This wheel pulls pocketed carrier tape through a taping machine by its row of round holes, up to 3,000 steps an hour. Positions are in mm from the middle plane of the holes, positive toward the shaft's free end.

- Tape: 0.3 thick, holes 1.5 in diameter at a pitch of 4. It passes straight over the wheel, its underside 31.7 above the shaft's axis.
- Shaft: 8 in diameter, ending at 12.45, with a flat for an M4 set screw from 0.45 onward.
- Bearing: its inner ring, 11.5 outside, ends at −3.95 and locates the wheel.
- Room: farther than 12 from the axis, only the space from −1.95 to 0.65 is free, between a rail and a thin wall.
- A pinch roller rests on the tape. Its groove for the pins is 1.6 wide and 2 deep.
- Torque: 2.3 N m at most, if the tape jams.
- The tape's edges wear whatever drives them.
- 120 wheels a year, without special tooling.

The shaft's height fixes the wheel at 63.4 in diameter. At the middle of the tape's thickness that makes 63.7 × π / 4 = 50 pins, and one turn feeds 200.

A pin is 1.0 along the tape and 0.9 across. Its diagonal of 1.35 passes the 1.5 hole. It stands 1.5 high and narrows to 0.4 at its tip, to find the hole as it rises. If one pin took a whole jam, 2.3 / 0.0317 = 73 N would shear 0.9 mm² at 81 MPa.

The disc is 2 thick and level with the pins' front, so it fits the narrow gap with 0.2 free in front and 0.4 behind. A nose of 11 reaches back to the bearing's inner ring without touching the outer one. The set screw sits in a hub 20 in diameter and 12 long, below the rail. Fillets of 0.5 ease both steps at the disc.

The blank is turned from 420 stainless steel with a thin rib, and the pins are milled from that rib. The rim is then hardened against wear.

The part in CadQuery (millimetres):

```python
"""Sprocket. Pins for the EIA-481 holes of 1.5 at 4.0. Origin in the pins' plane."""

import math
import cadquery as cq

BEARINGS = {"6001": (12, 28, 8, 17.1), "6902": (15, 28, 7, 19.2), "698": (8, 19, 6, 11.5), "686": (6, 13, 5, 8.2),  # bore, outside, width, inner ring
            "695": (5, 13, 4, 7.6), "623": (3, 10, 4, 5.2)}
TAPE_PLAY = 0.4
TAPE_T = 0.3
HOLE_PITCH, HOLE_EDGE = 4, 1.75
REAR_Y = 10
HOLE_Y = REAR_Y - TAPE_PLAY / 2 - HOLE_EDGE
PINS = 50
SPROCKET_T = 2
SPROCKET_HUB = (20, 12)
PIN = (1, 0.9, 1.5)
SPROCKET_D = round(PINS * HOLE_PITCH / math.pi - TAPE_T, 1)
FEED_HOUSING_Y = 44
FEED_HOUSING_L = 32
SPROCKET_FACE = FEED_HOUSING_Y - HOLE_Y + PIN[1] / 2  # from the housing's rear face


def turn(steps, bore=0, start=0, edge=0.3):
    """Revolves (diameter, length) steps about z, with both outer ends chamfered."""
    points, z = [], start
    for d, length in steps:
        points += [(d / 2, z), (d / 2, z + length)]
        z += length
    if edge:
        first, last = points[0][0], points[-1][0]
        points = [(first - edge, start), (first, start + edge), *points[1:-1], (last, z - edge), (last - edge, z)]
    profile = cq.Workplane("XZ").polyline([(bore / 2, start), *points, (bore / 2, z)]).close()
    return profile.revolve(360, (0, 0, 0), (0, 1, 0))


along, across, high = PIN
rim, spacer = SPROCKET_D / 2, SPROCKET_FACE - SPROCKET_T - FEED_HOUSING_L

# The disc with its spacer and hub, rounded where they meet the disc
piece = turn([(11, spacer), (SPROCKET_D, SPROCKET_T), SPROCKET_HUB], BEARINGS["698"][0], start=across / 2 - SPROCKET_T - spacer)
piece = (
    piece.edges("%CIRCLE")
    .filter(lambda e: abs(e.Center().z) < SPROCKET_T and e.radius() < rim - 1)
    .fillet(0.5)
)

# Pins
pin = (
    cq.Workplane("XY", origin=(0, 0, -across / 2))
    .polyline([(rim - 1, -along / 2), (rim + 0.5, -along / 2), (rim + high, -along / 5), (rim + high, along / 5), (rim + 0.5, along / 2), (rim - 1, along / 2)])
    .close()
    .extrude(across)
    .val()
)
pins = cq.Workplane("XY").polarArray(0, 90, 360, PINS).eachpoint(lambda loc: pin.moved(loc))
piece = piece.union(pins)

# Tapped hole in the hub's side, drawn at its thread's diameter
side_hole = (
    cq.Workplane("YZ", origin=(0, 0, (SPROCKET_T + SPROCKET_HUB[1]) / 2))
    .circle(4 / 2)
    .extrude(SPROCKET_HUB[0])
)
result = piece.cut(side_hole)
```
